At the tip of a robot, a reducer that turns the tool must be joined to the wrist body, and its drive shaft carried. Distances run from the wrist's centre toward the tool. The body's face is at 83 mm, 98 × 123 mm, with a Ø60 bore and eight M4 threads at (±31, ±55.5) and (±43, ±42.5). The bore is 12 mm long and opens straight into the gear case. The reducer's flange, Ø110, seats at 101 mm with a Ø90 spigot 6 mm long and twelve M4 screws on a 100 mm circle. A 2 mm slot in the rim there, 8 mm off the centre line, lines up with one in the tool flange at the axis's zero. The shaft's two ball bearings, 15 × 32 × 9 mm, start at 37 and 83 mm; a Ø20.4 hub goes on through. Bending reaches 178 N m. Weight here loads every axis. 300 a year, in splashed coolant.

A broad plate, a round collar and a long nose in one light piece point to a casting: A356, sand cast solid, sent out for T6, and milled from its two ends. The bore is small enough to drill, so no core is needed.

The plate covers the body's face and is 8 mm thick. Bent by 178 N m across its narrow side, the outermost of its eight screws sees 178,000 × 43 / 11,240 = 0.7 kN, and on the slant 0.8 kN, against about 3 kN of preload in aluminium.

A Ø111 collar rises to 101 mm for the reducer, with a Ø90 recess 7 mm deep for its spigot. A Ø59.96 step centres the housing in the body.

The nose reaches back to 33 mm and is at most Ø46, so it passes the Ø60 bore. Its Ø32 bore takes both bearings in line, 46 mm apart, between a Ø27 lip and a circlip groove.

The model, in FreeCAD:

```python
"""J6 housing."""

import math
import FreeCAD as App
import Part
from FreeCAD import Vector

STOCK, DRAFT = 2.5, 1  # machining stock and draft of the castings
SLIP = 0.04
MARK = 2  # width of a zero mark
POINT = 0.18  # height of a drill's point, in diameters
Z = Vector(0, 0, 1)


def circle(pcd, count, start=0):
    """A bolt circle."""
    angles = [math.radians(start + 360 * k / count) for k in range(count)]
    return [(pcd / 2 * math.cos(a), pcd / 2 * math.sin(a)) for a in angles]


def corners(u, v):
    return [(a * u, b * v) for a, b in ((1, 1), (-1, 1), (-1, -1), (1, -1))]


def rounded(u, v, radius, level):
    """A rectangle with round corners, u and v being half its sides."""
    arcs = [Part.makeCircle(radius, Vector(x, y, level), Z, 90 * k, 90 * k + 90)
            for k, (x, y) in enumerate(corners(u - radius, v - radius))]
    sides = [Part.makeLine(arcs[k].Vertexes[-1].Point, arcs[(k + 1) % 4].Vertexes[0].Point) for k in range(4)]
    return Part.Wire([edge for pair in zip(arcs, sides) for edge in pair])


def turned(profile):
    """Revolves corners (diameter, level) about the z axis."""
    points = [Vector(d / 2, 0, level) for d, level in profile]
    return Part.Face(Part.makePolygon(points + points[:1])).revolve(Vector(0, 0, 0), Z, 360)


def zero_mark(level, start, end, y, depth):
    """A slot in the face at level. The two slots of an axis line up at its zero, and take one gauge blade."""
    r, floor = MARK / 2, level - depth
    a, b = Vector(start, y - r, floor), Vector(end, y - r, floor)
    c, d = Vector(end, y + r, floor), Vector(start, y + r, floor)
    slot = Part.Wire([
        Part.LineSegment(a, b).toShape(),
        Part.Arc(b, Vector(end + r, y, floor), c).toShape(),
        Part.LineSegment(c, d).toShape(),
        Part.Arc(d, Vector(start - r, y, floor), a).toShape(),
    ])
    return Part.Face(slot).extrude(Vector(0, 0, depth + 0.5))


BODY_FRONT = 83
J6_CASE_FACE = 101
WRIST_UNIT_D, WRIST_SPIGOT, WRIST_CASE_BOLTS = 110, 90, circle(100, 12, start=0)
J6_HOUSING_PILOT, J6_HOUSING_BOLTS = 60, corners(31, 55.5) + corners(43, 42.5)
BODY_HALF = (49, 61.5)
BODY_ROUND = 21
BEVEL_BEARINGS, BEVEL_BORE, BEVEL_NOSE, BEVEL_LIP = (37, 83), 32, 33, 94  # from the wrist centre

J6_EAR_FACE, J6_COLLAR_D, J6_MARK_Y = BODY_FRONT + 8, WRIST_UNIT_D + 1, 8


def j6_housing_casting():
    """Along z, from the wrist centre toward the tool."""
    wide, high = BODY_HALF
    top, parting, collar = J6_CASE_FACE + STOCK, J6_EAR_FACE + STOCK, J6_COLLAR_D + 2 * STOCK
    back = BODY_FRONT - STOCK
    inset = (parting - back) * math.tan(math.radians(DRAFT))
    slab = Part.makeLoft([
        rounded(wide + 0.2, high + 0.2, BODY_ROUND, parting),
        rounded(wide + 0.2 - inset, high + 0.2 - inset, BODY_ROUND - inset, back),
    ], True, True)
    body = turned([
        (0, top), (collar - 0.6, top), (collar, parting), (collar - 0.6, J6_EAR_FACE + 0.5),
        (J6_COLLAR_D, J6_EAR_FACE + 0.5), (J6_COLLAR_D - 1, back),
        (J6_HOUSING_PILOT + 6, back), (J6_HOUSING_PILOT + 5, BODY_FRONT - 8),
        (46, BODY_FRONT - 8), (44, BEVEL_NOSE - STOCK), (0, BEVEL_NOSE - STOCK),
    ])
    neck = [e for e in body.Edges if isinstance(e.Curve, Part.Circle) and abs(e.Curve.Radius - 23) < 1e-4]
    body = body.makeFillet(3, neck)
    return slab.fuse(body).removeSplitter()


housing = j6_housing_casting()

# Case face, collar and ears
above = J6_CASE_FACE + STOCK + 1
housing = housing.cut(turned([
    (J6_COLLAR_D, J6_EAR_FACE), (156, J6_EAR_FACE), (156, above), (0, above),
    (0, J6_CASE_FACE), (J6_COLLAR_D - 1, J6_CASE_FACE), (J6_COLLAR_D, J6_CASE_FACE - 0.5),
]))
housing = housing.cut(zero_mark(J6_CASE_FACE, J6_COLLAR_D / 2 - 2, J6_COLLAR_D / 2 + 1, J6_MARK_Y, 4))

# Back face and pilot
pilot = J6_HOUSING_PILOT - SLIP
housing = housing.cut(turned([
    (pilot, BODY_FRONT), (150, BODY_FRONT), (150, BODY_FRONT - 8),
    (pilot - 1, BODY_FRONT - 8), (pilot, BODY_FRONT - 7.5),
]))

# The nose, the bore for the two bearings of a bevel shaft, DIN 472 groove and lip, and the seat of the wrist unit
first, second = BEVEL_BEARINGS
below = BEVEL_NOSE - STOCK - 1
housing = housing.cut(turned([
    (0, below), (50, below), (50, BEVEL_NOSE),
    (BEVEL_BORE + 1, BEVEL_NOSE), (BEVEL_BORE, BEVEL_NOSE + 0.5),
    (BEVEL_BORE, first - 1.3), (33.7, first - 1.3), (33.7, first), (BEVEL_BORE, first),
    (BEVEL_BORE, second + 9), (27, second + 9), (27, BEVEL_LIP),
    (WRIST_SPIGOT, BEVEL_LIP), (WRIST_SPIGOT, J6_CASE_FACE - 0.5), (WRIST_SPIGOT + 1, J6_CASE_FACE),
    (0, J6_CASE_FACE),
]))

# M4 tapped holes for the wrist unit
drill, depth = 3.3, 10 + 2.5 * 0.7
tap = turned([(0, -depth - POINT * drill), (drill, -depth), (drill, -10), (4, -10), (4, 0), (0, 0)])
for x, y in WRIST_CASE_BOLTS:
    housing = housing.cut(tap.translated(Vector(x, y, J6_CASE_FACE)))

# M4 clearance holes in the ears
for x, y in J6_HOUSING_BOLTS:
    housing = housing.cut(Part.makeCylinder(4.5 / 2, J6_EAR_FACE - BODY_FRONT, Vector(x, y, BODY_FRONT)))

result = housing.removeSplitter()
Part.show(result)
```
